A rubber bellows keeps spills out of a laboratory rocker's drive, and its lower flange has to be pressed evenly onto a steel deck. The flange is 1.5 mm thick and 209 mm across, with sealing beads at radii of 87 and 103.5 mm that must be squeezed from 2 to 1.5 mm; the bellows' neck rises inside it at 169.5 mm diameter, and the lowest fold hangs about 3.5 mm above the flange when level. Eight holes at a 95 mm radius, the first 22.5° from the side-to-side axis, run through flange, deck and housing, 6.5 mm in all, and hold steel sleeves of 6 mm outside and 4.3 mm inside diameter; the clamping piece, needed 1,500 times a year, lies in the open, where it gets wet and is wiped with 70% ethanol.

Even pressure on two round beads calls for a flat, stiff ring. I laser-cut it from 2 mm steel sheet, which passes under the bellows' lowest fold with about 1.5 mm to spare when level.

It measures 211 mm outside and 171 mm inside. That covers both beads fully and leaves 0.75 mm round the rubber neck, so the ring's edge does not chafe it.

Eight 4 mm holes take M4 clinch studs that point down through the sleeves. The studs sit flush, so the top has no screw heads or recesses to hold liquid. At a 95 mm radius they lie almost midway between the beads, 8 mm from one and 8.5 mm from the other, and load both about equally. The ring lands on the sleeves, and these fix the squeeze at 0.5 mm however hard the nuts are tightened.

Powder coating after the clinching protects the steel from water and ethanol.

The model, in FreeCAD:

```python
"""Lower ring."""

import math

import FreeCAD as App
import Part
from FreeCAD import Vector

RING_D = 211
RING_BORE = 171
RING_T = 2
RING_SCREW_R = 95
RING_STUDS = 8
STUD_ANGLES = [math.radians((i + 0.5) * 360 / RING_STUDS) for i in range(RING_STUDS)]
STUD_HOLES = [Vector(RING_SCREW_R * math.cos(a), RING_SCREW_R * math.sin(a), 0) for a in STUD_ANGLES]
hole = 4

ring = Part.makeCylinder(RING_D / 2, RING_T)
ring = ring.cut(Part.makeCylinder(RING_BORE / 2, RING_T))
for p in STUD_HOLES:
    ring = ring.cut(Part.makeCylinder(hole / 2, RING_T, p))

result = ring
Part.show(result)
```
